A servo drives a robot's first axis through a pinion that is keyed to its shaft. This piece lets one screw hold the pinion against the shaft's shoulder.
- The shaft is 22 mm across and has an M6 thread in its end.
- The pinion's bore is 22 mm too, and runs 15 mm past the shaft's end. Its end face reaches out to the tooth roots at 39 mm; a 6 mm wide keyway cuts into it, up to 13.7 mm from the axis.
- The M6 cap screw, class 12.9, pulls with about 15 kN.
- The housing's floor lies 11 mm beyond the pinion's end; the 6 mm screw head must clear it as well.
- It runs in grease and reverses constantly.
- Needed: 300 a year.

The screw must press on the pinion and never on the shaft, although the bore is open for 15 mm between them. A thin flat washer would span a 22 mm hole under 15 kN and dish. I turn a stepped plug from C45 instead.

Its 21.8 mm spigot enters the bore by 12 mm, which centres it and backs up the head. That leaves 3 mm to the shaft's end, so all the pull goes into the pinion.

The head is 30 mm across and 3 mm thick. It bears on the ring between the bore's 23 mm chamfer and 30 mm, 277 mm² without the keyway, at about 54 MPa, and stays inside the tooth roots. Head and screw together stand 9 mm proud, 2 mm short of the housing. The hole is a plain 6.6 mm drilling, and the piece is blackened.

CAD program (OpenSCAD, mm):

```openscad
// Pinion washer, drawn where it sits on the servo: the motor's flange is at z = 0, the shaft ends at z = 55 and the pinion at z = 70.

$fn = 96;

CLEAR = 6.6;  // hole for the M6 end screw
LEAD = 0.5;  // lead-in chamfer of seats and spigots
SHAFT = [22, 55];  // diameter, end
PINION_FACE = 70;
PINION_SCREW = PINION_FACE + 3;
WASHER = 30;  // diameter of the head

eps = 0.01;

// A cylinder between two levels
module step(d, from, to, d2 = undef) {
    translate([0, 0, from])
        cylinder(h = to - from, d1 = d, d2 = is_undef(d2) ? d : d2);
}

module pinion_washer() {
    spigot = SHAFT[0] - 0.2;
    bottom = SHAFT[1] + 3;

    difference() {
        rotate_extrude()
            polygon([
                [0, bottom],
                [spigot / 2 - LEAD, bottom],
                [spigot / 2, bottom + LEAD],
                [spigot / 2, PINION_FACE],
                [WASHER / 2, PINION_FACE],
                [WASHER / 2, PINION_SCREW - LEAD],
                [WASHER / 2 - LEAD, PINION_SCREW],
                [0, PINION_SCREW]
            ]);
        step(CLEAR, bottom - eps, PINION_SCREW + eps);
    }
}

pinion_washer();
```
